Lamps and a scanner ride on an arch across a tracked carrier. Two identical hoops, facing each other, carry the arch's sheet-metal panel. Design the hoop. Heights are from the top of the foot plates, and the other distances are from the arch's middle.

- Feet: 370 mm to each side and 100 mm fore or aft, welded to steel foot plates.
- Panel: 98 mm wide fore and aft, lying on the outside of both hoops. Its underside is 480 mm up. Its sides lean in by 11.8°, meet the top at 321 mm to each side, and have an inside corner radius of 66 mm.
- A cross-member joins the hoops 205 mm up, where they should stand 94 mm apart between centres.
- A lashing point there pulls with 1 kN in any direction, 178 mm above the feet, shared by both hoops.
- Below the panel, a cover 552 mm wide slides through.
- 80 a year; rain and vibration.

One continuous tube from foot to foot avoids joints at the corners, so the hoop is bent from 22 × 2 mm S235 tube, which bends and welds easily.

Each leg rises straight from its foot for 71 mm, leans inward until it is 47 mm from the arch's middle at 191 mm, then goes up to the top. The wide feet steady the arch fore and aft, and the narrow top brings both tubes' crests under the 98 mm panel. The top corners have a 55 mm centre-line radius, so the tube's outside follows the panel's 66 mm corner. The other four bends are at 44 mm, twice the tube's diameter.

Half the lashing pull on one leg, taken as a plain cantilever, gives 500 N × 178 mm = 89 Nm at the foot. Over a section modulus of 577 mm³ that is 154 MPa, below S235's yield of 235 MPa. The opposite leg helps further.

The part in CadQuery (millimetres):

```python
"""Front hoop. x runs fore and aft and y to the sides, from the arch's middle; the top of the foot plates is at z = 691.11."""

import math
import cadquery as cq

T5 = 4.76
T6 = 6.35
SHELF_Z = 680
SHELF_TOP = SHELF_Z + T6
TUBE_D, TUBE_WALL, TUBE_R = 22, 2, 44
FOOT_Y = 370
FOOT_SPREAD = 100
FOOT_KNEE = 762
CROSSBAR_Z = 882
FOOT_TOP = SHELF_TOP + T5
HOOP_X = 47
ARCH_TOP = 1160
ARCH_Y = 312
ARCH_R = 55


def tube_path(points, radii):
    """A wire through the points, with each inner corner rounded to its radius."""
    points = [cq.Vector(*p) for p in points]
    edges, leaves = [], points[0]
    for before, point, after, r in zip(points, points[1:], points[2:], radii):
        back, on = (before - point).normalized(), (after - point).normalized()
        half = back.getAngle(on) / 2
        run = r / math.tan(half)
        crown = point + (back + on).normalized() * (r / math.sin(half) - r)
        a, b = point + back * run, point + on * run
        edges += [cq.Edge.makeLine(leaves, a), cq.Edge.makeThreePointArc(a, crown, b)]
        leaves = b
    edges.append(cq.Edge.makeLine(leaves, points[-1]))
    return cq.Wire.assembleEdges(edges)


def hoop_path(top):
    leg = [(FOOT_SPREAD, FOOT_Y, FOOT_TOP), (FOOT_SPREAD, FOOT_Y, FOOT_KNEE), (HOOP_X, FOOT_Y, CROSSBAR_Z), (HOOP_X, ARCH_Y, top)]
    return [(x, -y, z) for x, y, z in leg] + leg[::-1]


HOOP_RADII = (TUBE_R, TUBE_R, ARCH_R, ARCH_R, TUBE_R, TUBE_R)
points = hoop_path(ARCH_TOP)

path = tube_path(points, HOOP_RADII)
result = (
    cq.Workplane("XY", origin=points[0])
    .circle(TUBE_D / 2)
    .circle(TUBE_D / 2 - TUBE_WALL)
    .sweep(path, transition="transformed")
)
```
